A tubular battery plate keeps its active mass in a row of 19 porous tubes. Two equal cloths, joined face to face, make the row; this is one of them. Datum: the joint plane, and the tubes' lower ends.
- Tube pitch is 9.6 mm.
- Plugs of 8.2 mm close both ends. Beads of 8.6 mm on the lower plugs stretch the tubes slightly.
- The tubes fill the height between two plastic bars, 221 mm apart.
- Separators touch every other tube at its crest, 4.5 mm from the joint plane.
- Acid must pass and particles must not. The mass swells and shrinks with each cycle.
- 240,000 a year.

Swelling mass pushes outward evenly, and a round tube takes that as plain tension in the cloth. So the half is a row of 19 half-rounds, 9 mm outside and 8.2 mm inside. Every other crest then just meets a separator, and the bore fits the plugs.

That leaves 0.4 mm for the cloth: woven, to pass acid and hold particles, and soaked in resin, to keep its shape. It is set hot over a row of mandrels and trimmed to 221 mm. One section along the whole length needs only straight mandrels.

Flat webs lie between the flutes on the joint plane, 1.4 mm from bore to bore, and take the stitching. A selvedge of 1.5 mm outside each end tube gives the last seam something to hold.

The part in OpenSCAD (millimetres):

```openscad
// Gauntlet half. One of two fluted cloths; sewn together between the flutes they give the tubes.

$fn = 96;

TUBE_D = 9;
TUBE_TOP = 224;
TUBES = 19;
TUBE_PITCH = 9.6;
FABRIC_T = 0.4;
SELVEDGE = 1.5;
FOOT_T = 3;
TUBE_AT = [for (i = [0 : TUBES - 1]) [0, (i - (TUBES - 1) / 2) * TUBE_PITCH]];
TUBE_BORE = TUBE_D - 2 * FABRIC_T;
TUBE_ROW = (TUBES - 1) * TUBE_PITCH + TUBE_D;
CLOTH_W = TUBE_ROW + 2 * SELVEDGE;

module at_tubes() {
    for (p = TUBE_AT) translate(p) children();
}

module cloth() {
    linear_extrude(height = TUBE_TOP - FOOT_T)
        intersection() {
            difference() {
                union() {
                    square([2 * FABRIC_T, CLOTH_W], center = true);
                    at_tubes() circle(d = TUBE_D);
                }
                at_tubes() circle(d = TUBE_BORE);
            }
            // the half on +x
            translate([0, -CLOTH_W]) square([TUBE_D, 2 * CLOTH_W]);
        }
}

cloth();
```
